This beam is the backbone of a solar robot's brush head, which weighs 12.8 kg. It spans the 1,164 mm between two end plates, each held by two M5 screws, 20 mm apart in height. Two hinge brackets, 153.5 mm to either side of the middle, carry the whole head; each has four M5 screws at its back, on two lines 20 mm apart. Two carrying handles share the upper line, and a rubber skirt is screwed on 20 mm below the lower one. A sheet-metal hood is screwed down on top. In use, half the head's weight, 63 N, acts at one end at worst. When the safety rope arrests a fall, it brakes the 44 kg robot with 3,300 N; the head's share, 960 N, then pulls the beam forward, at worst with 480 N at each end. It works in spray, and 200 are wanted a year.

Twenty-seven screws land on this beam, on three lines at the back and one on top. A slotted profile offers all those lines as grooves, so none of the holes is drilled, and each part can be shifted before it is tightened. The choice is a stock 20 × 60 mm profile in anodised 6063-T6, with grooves for M5 slot nuts every 20 mm. It is sawn to 1,164 mm.

The profile's cores already lie 20 mm apart. The middle and upper ones are tapped M5, 17 mm deep, at both ends for the end plates.

The 60 mm side stands upright, where the load is. From a bracket to the end is 428 mm, so 63 N bends the rail with 27 N m. That makes about 5 MPa, and a sag of about 0.3 mm at the end, which keeps the brush level.

An arrested fall bends the rail the weak way, across its 20 mm, with 480 N × 0.428 m = 205 N m. On a section modulus of 1.9 cm³ that makes about 108 MPa, even without help from the hood. 6063-T6 yields at about 170 MPa, so the rail holds, but it must be bought in that temper.

CAD program (CadQuery, mm):

```python
"""Rear rail. Its z runs along the beam from the middle, to the robot's left, and its y points up."""

import cadquery as cq

SIDES = (-1, 1)  # opposite faces of the section, and the two ends
HEAD_Y = 582
CELL, RAIL_CORE = 20, 4.2  # profile of the 20 series, groove 6
GROOVE_W, LIP, CAVITY_W, CAVITY_DEEP, GROOVE_FLOOR_DEEP = 6.2, 1.6, 11, 3.4, 6.1
RAIL_TAP = 17


def rail(cells):
    """A slotted profile of 20 by so many cells of 20."""
    floor = CAVITY_W / 2 - (GROOVE_FLOOR_DEEP - CAVITY_DEEP)
    half = [(0, GROOVE_W / 2), (-LIP, GROOVE_W / 2), (-LIP, CAVITY_W / 2), (-CAVITY_DEEP, CAVITY_W / 2), (-GROOVE_FLOOR_DEEP, floor)]
    middles = [(k - (cells - 1) / 2) * CELL for k in range(cells)]
    mouths = [(side * CELL / 2, y, 90 - 90 * side) for side in SIDES for y in middles] + [(0, side * cells * CELL / 2, 90 * side) for side in SIDES]
    start = cq.Workplane("XY", origin=(0, 0, -HEAD_Y))

    body = cq.Workplane("XY").box(CELL, cells * CELL, 2 * HEAD_Y).edges("|Z").fillet(1)
    groove = start.polyline(half + [(x, -y) for x, y in half[::-1]]).close().extrude(2 * HEAD_Y)
    for x, y, angle in mouths:
        body = body.cut(groove.rotate((0, 0, 0), (0, 0, 1), angle).translate((x, y, 0)))
    body = body.cut(start.pushPoints([(0, y) for y in middles]).circle(RAIL_CORE / 2).extrude(2 * HEAD_Y))
    if cells > 1:
        hollows = (
            cq.Workplane("XY")
            .rarray(CELL, CELL, 1, cells - 1)
            .box(CELL - 2 * LIP, 5.6, 2 * HEAD_Y)
            .edges("|Z")
            .fillet(1)
        )
        body = body.cut(hollows)
    return body


cells = 3
tapped = (0, CELL)

bar = rail(cells)
for end in SIDES:
    taps = (
        cq.Workplane("XY", origin=(0, 0, end * HEAD_Y))
        .pushPoints([(0, y) for y in tapped])
        .circle(5 / 2)
        .extrude(-end * RAIL_TAP)
    )
    bar = bar.cut(taps)

result = bar
```
